Design the large gear of a 5:1 right-angle drive that turns a toy quadcopter's rotor. The datum is the crossing of the two axes, with z up along the rotor.

The pinion lies level below the wheel: 12 teeth, module 0.4, 20 degree pressure angle, profile shift +0.3, with its teeth between 9 and 12 mm from the datum. They have an addendum of 1.05 modules and a dedendum of 1.95 before the shift, and are thinned by 0.04 mm. The pinion is moulded in PA6. The wheel is pressed on a 3 mm steel shaft. It also keeps two bearings apart. Their inner faces are at z = +6.2 and -6.2, with inner rings 3.9 mm across, and the shaft needs 0.1 mm of end float. Lift of 0.58 N goes through the wheel into the upper bearing.

Torque reaches 6.4 mN m, at up to 6,800 rpm, unlubricated. Two thin plastic mouldings hold the bearings, so expect the mesh height to vary by 0.2 mm. The housing clears a circle of 25.4 mm, and its ceiling comes down to z = 4.7 at the rim. We use 160,000 a year.

Five to one on 12 teeth gives 60 teeth and a 24 mm pitch diameter. At the mean radius of 10.5 mm the tooth force is only 0.6 N, so the varying height matters more than strength. The teeth are long, with an addendum of 1.15 modules and a dedendum of 1.95 before the wheel's profile shift of -0.3 (0.85 and 2.25 after it), and are thinned by 0.18 mm. They keep their overlap when the wheel rises and do not bottom when it sinks.

Acetal runs dry and moulds accurately. All teeth hang under a rim that is flush with the 1 mm web at z = 4.2, so one half of the tool forms them all and a mismatch cannot split a flank. Six three-cornered windows lighten the web.

The 5 mm hub runs from -6.1 to +6.2, which leaves the 0.1 mm of float. Its ends narrow to 4 mm, to bear on the inner rings. The 2.95 mm bore grips the 3 mm shaft, with a lead-in at each end.

The part in FreeCAD (millimetres):

```python
"""Bevel wheel."""

import math
import FreeCAD as App
import Part
from FreeCAD import Vector

MODULE, WHEEL_TEETH, PINION_TEETH, PRESSURE_ANGLE, SHIFT = 0.4, 60, 12, 20, 0.3
WHEEL_ADDENDUM = 1.15
DEDENDUM = 1.95
WHEEL_THINNED = 0.18
FACE_WIDTH, WHEEL_TOP, WEB_T, WHEEL_HUB_D, WINDOWS = 3, 4.2, 1, 5, 6
WHEEL_BORE, END_FLOAT = 2.95, 0.1
WHEEL_R, PINION_R = MODULE * WHEEL_TEETH / 2, MODULE * PINION_TEETH / 2
BEARING_Z = 6.2  # the bearings' inner faces lie this far above and below the origin
LEAD_IN = 0.3
ORIGIN, AXIS = Vector(0, 0, 0), Vector(0, 0, 1)


def bevel_tooth(teeth, mate, shift, addendum, thinned):
    """One tooth on +x, a little longer than its face; the apex of the pitch cone is the origin."""
    # Each flank is the arc through three points of the back cone's involute
    cone, reach, angle = math.atan2(teeth, mate), MODULE * math.hypot(teeth, mate) / 2, math.radians(PRESSURE_ANGLE)
    pitch = MODULE * teeth / 2 / math.cos(cone)  # of the spur gear that matches the back cone
    base, tip, root = pitch * math.cos(angle), pitch + MODULE * (addendum + shift), pitch - MODULE * (DEDENDUM - shift)
    involute = lambda a: math.tan(a) - a
    half = (MODULE * (math.pi / 2 + 2 * shift * math.tan(angle)) - thinned) / (2 * pitch) + involute(angle)
    low = max(base, root)
    flank = []
    for k in range(5):
        r = low + (tip - low) * k / 4
        a = half - involute(math.acos(min(base / r, 1)))
        flank.append((r * math.sin(a), r * math.cos(a) - pitch))
    foot = (flank[0][0] * (root - 0.25) / low, root - pitch - 0.25)
    way = Vector(math.sin(cone), 0, math.cos(cone))
    across, out = Vector(0, -1, 0), Vector(math.cos(cone), 0, -math.sin(cone))
    ends = []
    for size in (1.04, 0.96 - FACE_WIDTH / reach):
        centre = way * (reach * size)
        right, left = ([centre + across * (side * x * size) + out * (y * size) for x, y in (foot, *flank)] for side in (1, -1))
        lines = [Part.makeLine(a, b) for a, b in ((right[-1], left[-1]), (left[1], left[0]), (left[0], right[0]), (right[0], right[1]))]
        ends.append(Part.Wire([Part.Arc(*right[1::2]).toShape(), lines[0], Part.Arc(*left[:0:-2]).toShape(), *lines[1:]]))
    return Part.makeLoft(ends, True, True)


def turned(*points):
    """Solid of revolution about z from (radius, height) points, its seam midway between two teeth."""
    corners = [Vector(r, 0, z) for r, z in points]
    face = Part.Face(Part.makePolygon(corners + corners[:1]))
    return face.rotated(ORIGIN, AXIS, 180 / WHEEL_TEETH).revolve(ORIGIN, AXIS, 360)


WHEEL_ROOT = PINION_R + MODULE * (DEDENDUM + SHIFT)  # height of the root cone at the rim


def make_bevel_wheel():
    """Its origin is the apex, where the motor's axis meets the rotor's when thrust holds the hub against the upper bearing."""
    inner, hub, top, foot = WHEEL_R - FACE_WIDTH, WHEEL_HUB_D / 2, BEARING_Z, END_FLOAT - BEARING_Z

    tooth = bevel_tooth(WHEEL_TEETH, PINION_TEETH, -SHIFT, WHEEL_ADDENDUM, WHEEL_THINNED)
    ring = turned((inner + 0.1, 1), (WHEEL_R - 0.05, 1), (WHEEL_R, WHEEL_TOP), (inner - 0.1, WHEEL_TOP))
    tooth = tooth.common(ring).Solids[0]
    teeth = [tooth.rotated(ORIGIN, AXIS, 360 * i / WHEEL_TEETH) for i in range(WHEEL_TEETH)]

    bore = WHEEL_BORE / 2
    body = turned((bore + 0.15, foot), (hub - 0.5, foot), (hub - 0.1, foot + 0.5), (hub + 0.05, WHEEL_TOP - WEB_T), (inner - 0.6, WHEEL_TOP - WEB_T),
                  (inner - 0.2, WHEEL_ROOT * (inner - 0.2) / WHEEL_R), (WHEEL_R + 0.15, WHEEL_ROOT + 0.03), (WHEEL_R + 0.12, WHEEL_TOP), (hub, WHEEL_TOP),
                  (hub - 0.05, top - 0.5), (hub - 0.5, top), (bore + 0.15, top), (bore, top - LEAD_IN), (bore, foot + LEAD_IN))

    corners = [Vector(x, y, WHEEL_TOP) for x, y in ((hub + 0.3, 0), (inner - 1.1, -3.1), (inner - 1.1, 3.1))]
    window = Part.Face(Part.makePolygon(corners + corners[:1])).extrude(Vector(0, 0, -WEB_T))
    window = window.makeFillet(0.8, [e for e in window.Edges if e.BoundBox.ZLength > WEB_T / 2])
    windows = [window.rotated(ORIGIN, AXIS, 360 * i / WINDOWS) for i in range(WINDOWS)]

    return body.cut(windows).fuse(teeth)


result = make_bevel_wheel()
Part.show(result)
```
